The top of a getter stack, heated to as much as 570 °C in vacuum, is closed by three identical covers that send radiated heat back and hold the stack down against a spring of up to 7.5 N, which acts through a central spacer 10 mm across. They sit on the shoulders of two 3 mm rods, 14 mm either side of the stack's axis, with 2 mm spigots riveted over the top cover; washers 0.3 mm thick part them, and a fixed ring lies 2.3 mm above the shoulders, of which 0.5 mm must stay free for growth. A 6 mm heater tube below must not escape, while its live wire loops, within 1.8 mm of the axis, need 0.5 mm of clearance. A shield of 17.4 mm radius surrounds the outer side, neighbouring stacks stand 31 mm away at ±120° from the outward direction, and 3,600 covers are needed a year.

Three thin layers with gaps return more heat than one thick plate, because each must be warmed by radiation from the one below. At 0.4 mm each, with two gaps of 0.3 mm, the pack is 1.8 mm high and leaves the 0.5 mm for growth.

The sheet also works as a spring stop. Taken as a beam between the rods, the lowest cap sees 7.5 N x 28 mm / 4 = 53 N mm. Across the centre hole, 28.9 mm of width remains, so the stress is about 70 MPa.

The outline is a circle of 17.1 mm radius, 0.3 mm inside the shield. Full circles would overlap on stacks 31 mm apart, so two flats 15.4 mm from the axis leave 0.2 mm between neighbours.

The centre hole is 5.3 mm: smaller than the 6 mm tube, which it traps, and 0.85 mm clear of the live loops. Two 2.2 mm holes fit the spigots.

A flat part with only an outline and holes is laser-cut complete from 316L sheet, then tumbled to remove burrs.

The model, in OpenSCAD:

```openscad
// Cap. Three of these, a washer apart, turn the heat back into the stack.

$fn = 96;

STACKS = 6;
STACK_R = 31;
ROD_OFFSET = 14;
CAP_T = 0.4;
CAP_R = 17.1;
CAP_GAP = 0.2;
CAP_HOLE = 5.3;
CAP_ROD_HOLE = 2.2;
ROD_PLACES = [[ROD_OFFSET, 0], [-ROD_OFFSET, 0]];


// A circle with two flats that face the neighbouring stacks.
module lobe(radius, gap) {
    difference() {
        circle(radius);
        for (side = [-1, 1])
            rotate(side * (90 + 180 / STACKS))
                translate([(STACK_R - gap) / 2, -radius])
                    square([radius, 2 * radius]);
    }
}


linear_extrude(CAP_T)
    difference() {
        lobe(CAP_R, CAP_GAP);
        circle(d = CAP_HOLE);
        for (place = ROD_PLACES)
            translate(place)
                circle(d = CAP_ROD_HOLE);
    }
```
